- Outer half of a robot's right upper-arm shell, from the shoulder to the elbow. The inner half meets it at y = 0.
- Datum: the elbow axis; x forward, y outward, z up.
- Top plug: 67.9 square, corner radius 26, z = 176 to 190. M4 threads at z = 182: one facing outward, two at 45°.
- Elbow drive: 82 across, rear face at y = 29, six M3 on a 76 circle, 27 N m peak.
- Bearing 50 x 65 x 7 at y = 34 to 41; its inner ring sits on this part.
- Tie rods end at y = 29, at (x, z) = (-26, 52) and (-6, 54), threaded M4.
- A window, 44.6 x 2, shows the drive's board.
- Cable clamp: one M3 at the back, y = 13, z = 36.
- The forearm's foot, 34 wide, sweeps 45 from the axis and folds forward to 145°. Beyond the foot the forearm is round: 74 across from 55 to 67 from the axis, and 60 across from 67 to 115.
- 50 a year.

It must hold the drive, the bearing and the plug true to each other, so it is milled from 6061 in one piece, from both sides. The wall is 4 mm. Three countersunk M4 holes at the top, two of them slanted, meet the plug.

The section is 76 mm square with large corners at the plug. It changes to 86 deep and 66 wide at the elbow, to lie flat on the drive. The six M3 screws there share 27 N m / 38 mm, or 118 N each.

Below and ahead of the axis only a flat disc of 43 mm radius remains, 2 mm inside the forearm's sweep. Above it the front is cut back to x = 7, which clears the folded foot by about 5 mm. Higher up the cut slopes forward. Its upper edge passes the 60 mm forearm by only 0.8 mm at 145° and would meet it about 0.4° later, so the controller must hold that limit.

The bearing's journal is 49.96 mm, with room for retaining compound. A 54 mm shoulder touches the inner ring only. The 43 mm bore leaves 3.5 mm of wall and is stepped for the window. Five slots, 13 mm wide, pierce the flank.

The model, in build123d:

```python
"""Right outer arm half, mirrored from the left one. Here the elbow axis lies at z = -330, and outward is -y."""

import math
from dataclasses import dataclass
from functools import cache
from build123d import *

TWIST_RANGE = (-150, 150)
THREAD_PITCH = {2.5: 0.45, 3: 0.5, 4: 0.7, 5: 0.8, 6: 1, 8: 1.25, 12: 1}  # M12 is fine, the others coarse
TAP_DRILL = {2.5: 2.05, 3: 2.5, 4: 3.3, 5: 4.2, 6: 5, 8: 6.8, 12: 11}
CLEARANCE = {2.5: 2.9, 3: 3.4, 4: 4.5, 5: 5.5, 6: 6.6, 8: 9}
SINK = 2.24  # ISO 10642 head, in thread diameters
BOND = 0.04


@dataclass(frozen=True)
class Drive:
    name: str
    outside: float  # over the ribs
    inside: float
    bearing: tuple  # crossed rollers: bore, outside
    stator: tuple  # bore, outside
    slot: tuple  # a stator tooth's width, and the mouth between two shoes
    ring_gear: float  # outside
    module: float
    teeth: tuple  # sun, planet, ring
    pilot: float  # the output flange's head
    bolt_r: float
    post_r: float  # the carrier's posts stand outside the planets' teeth
    m: int  # output screws and pins
    torque: tuple  # the motor's, N m: rated, peak
    stop: tuple  # the end stop's radius, and its swing each way

    @property
    def case_r(self):
        return math.floor((self.outside + self.inside) / 4)

    @property
    def planet_r(self):
        return self.module * (self.teeth[0] + self.teeth[1]) / 2

    @property
    def ratio(self):
        return 1 + self.teeth[2] // self.teeth[0]

    @property
    def rotor_d(self):
        return self.stator[1] + 6


MEDIUM = Drive("Medium", 82, 71, (30, 55), (43, 60), (1.9, 1.5), 40, 0.4, (12, 36, 84), 37, 11, 12, 3, (1.45, 3.5), (34.5, TWIST_RANGE[1]))
DRIVE_L = 65
UPPER_ARM = 330
SEAT_Z = -67
SEAT_T = 5
TWIST_FACE = SEAT_Z - SEAT_T - DRIVE_L
ARM_TOP, ARM_W, ARM_R, ARM_WALL = TWIST_FACE - 3, 76, 30, 4
TAPER_Z, NECK_Z, NECK_W, ELBOW_R = -222, -268, 66, 43
ELBOW_FACE = DRIVE_L - (NECK_W / 2 - ARM_WALL)  # from the arm's middle in to the elbow drive's output
ELBOW_HALF = 41
ELBOW_ROOM = 24
TIES = ((-26, -278), (-6, -276))
WINDOWS = ((20, -181, 38), (-20, -178, 34), (-20, -224, 38), (0, -204, 32), (-2, -245, 22))  # x, z, length
WINDOW_W = 13
UP, DOWN, AHEAD, BACK, LEFT, RIGHT = (0, 0, 1), (0, 0, -1), (1, 0, 0), (-1, 0, 0), (0, 1, 0), (0, -1, 0)
HANGING = (Align.CENTER, Align.CENTER, Align.MAX)
CUT = Mode.SUBTRACT


def frame(origin, z, x=None):
    return Location(Plane(origin=origin, x_dir=x, z_dir=z))


def spots(points, way=UP):
    return [frame(point, way) for point in points]


def polar(r, angle):
    return r * math.cos(math.radians(angle)), r * math.sin(math.radians(angle))


def ring(r, count, z=0, start=0, way=UP):
    return spots([(*polar(r, start + 360 * k / count), z) for k in range(count)], way)


def seen(place, holes):
    return [place * hole for hole in holes]


def sunk(holes, depth):
    return [hole * Pos(0, 0, -depth) for hole in holes]


def outline(*corners, on=Plane.XY):
    """A closed outline. A third number rounds that corner; a negative one chamfers it."""
    with BuildSketch(on) as sketch:
        Polygon(*[corner[:2] for corner in corners], align=None)
        for x, y, size in (corner for corner in corners if len(corner) > 2):
            vertex = sketch.vertices().sort_by_distance((x, y, 0))[0]
            fillet(vertex, size) if size > 0 else chamfer(vertex, -size)
    return sketch.sketch


def drill(holes, d, depth):
    with Locations(*holes):
        Cylinder(d / 2, depth, align=HANGING, mode=CUT)


def boss(holes, d, height):
    with Locations(*holes):
        Cylinder(d / 2, height, align=HANGING)


def clear(holes, m, depth):
    drill(holes, CLEARANCE[m], depth)


def tap(holes, m, depth, pilot=None):
    drill(holes, m, depth)
    drill(holes, TAP_DRILL[m], pilot or depth + 2 * THREAD_PITCH[m])


def countersink(holes, m, depth):
    clear(holes, m, depth)
    with Locations(*holes):
        Cone(CLEARANCE[m] / 2, SINK * m / 2, (SINK * m - CLEARANCE[m]) / 2, align=HANGING, mode=CUT)


def rear_holes(size):
    return ring(size.case_r, 6, -DRIVE_L, 30, DOWN)


ELBOW_PLACE = frame((0, -ELBOW_FACE, -UPPER_ARM), RIGHT, AHEAD)
PLUG_Z = ARM_TOP - 8


def arm_clamp(side):
    return frame((-ELBOW_R, side * 13, -294), BACK, (0, side, 0))


def plug_holes(side):
    corner, slant = ARM_W / 2 - ARM_R, ARM_R / math.sqrt(2)
    return [frame((0, side * ARM_W / 2, PLUG_Z), (0, side, 0))] + [frame((k * (corner + slant), side * (corner + slant), PLUG_Z), (k, side, 0)) for k in (-1, 1)]


def tie_holes(side):
    return spots([(x, side * NECK_W / 2, z) for x, z in TIES], (0, side, 0))


def arm_rows(inside):
    """The upper arm's body or its room, round under the shoulder and flat at the elbow: z, depth, width, corner."""
    wall, corner = (ARM_WALL, 5.5) if inside else (0, 6)
    top, neck = (ARM_W - 2 * wall, ARM_W - 2 * wall, ARM_R - wall), (2 * (ELBOW_R - wall), NECK_W - 2 * wall, corner)
    return [(ARM_TOP + inside, *top), (TAPER_Z, *top), (NECK_Z, *neck), (-UPPER_ARM - ELBOW_R - 2 - inside, *neck)]


def arm_skin(inside):
    sections = []
    for z, *sizes in arm_rows(inside):
        with BuildSketch(Plane.XY.offset(z)) as section:
            RectangleRounded(*sizes)
        sections.append(section.sketch)
    return sections


@cache
def make_arm_half(outer):
    side = 1 if outer else -1
    with BuildPart() as half:
        loft(arm_skin(False), ruled=True)
        loft(arm_skin(True), ruled=True, mode=CUT)
        split(bisect_by=Plane.XZ, keep=Keep.BOTTOM if outer else Keep.TOP)
        with BuildSketch(Plane.XZ) as flank:  # the scoop lets the forearm fold
            add(outline((-50, ARM_TOP + 1), (50, ARM_TOP + 1), (50, -208), (7, -258, 25), (7, ELBOW_ROOM - UPPER_ARM), (-50, ELBOW_ROOM - UPPER_ARM)))
            if outer:
                with Locations((0, -UPPER_ARM)):
                    Circle(ELBOW_R)
                    Rectangle(50, ELBOW_ROOM + 1, align=(Align.MAX, Align.MIN))
                fillet(flank.vertices().sort_by_distance((7, -UPPER_ARM + ELBOW_R, 0))[0], 6)
            for x, z, length in WINDOWS:
                with Locations((x, z)):
                    SlotOverall(length, WINDOW_W, rotation=90, mode=CUT)
        extrude(amount=ARM_W, both=True, mode=Mode.INTERSECT)
        with BuildSketch(Plane.XZ.offset(ARM_WALL - NECK_W / 2)):  # room for the elbow drive
            with Locations((0, -UPPER_ARM)):
                Circle(MEDIUM.outside / 2 + 0.5)
            with Locations((0, ELBOW_ROOM - UPPER_ARM)):
                Rectangle(100, 100, align=(Align.CENTER, Align.MAX))
        extrude(amount=ARM_W, mode=CUT)
        if outer:
            face = [frame((0, ELBOW_HALF, -UPPER_ARM), LEFT)]
            boss(face, 50 - BOND, ELBOW_HALF - NECK_W / 2)  # the idler bearing's journal
            boss(sunk(face, 7), 54, 1)
            drill(face, 43, 20)
            drill(face, 45, 2)
            tap([arm_clamp(1)], 3, ARM_WALL, ARM_WALL)
            countersink(sunk(seen(ELBOW_PLACE, rear_holes(MEDIUM)), -ARM_WALL), 3, ARM_WALL)
        countersink(plug_holes(side), 4, ARM_WALL + 1)
        countersink(tie_holes(side), 4, ARM_WALL)
    return half.part


outer = True

with BuildPart() as half:
    add(mirror(make_arm_half(outer), Plane.XZ, mode=Mode.PRIVATE))

result = half.part
```
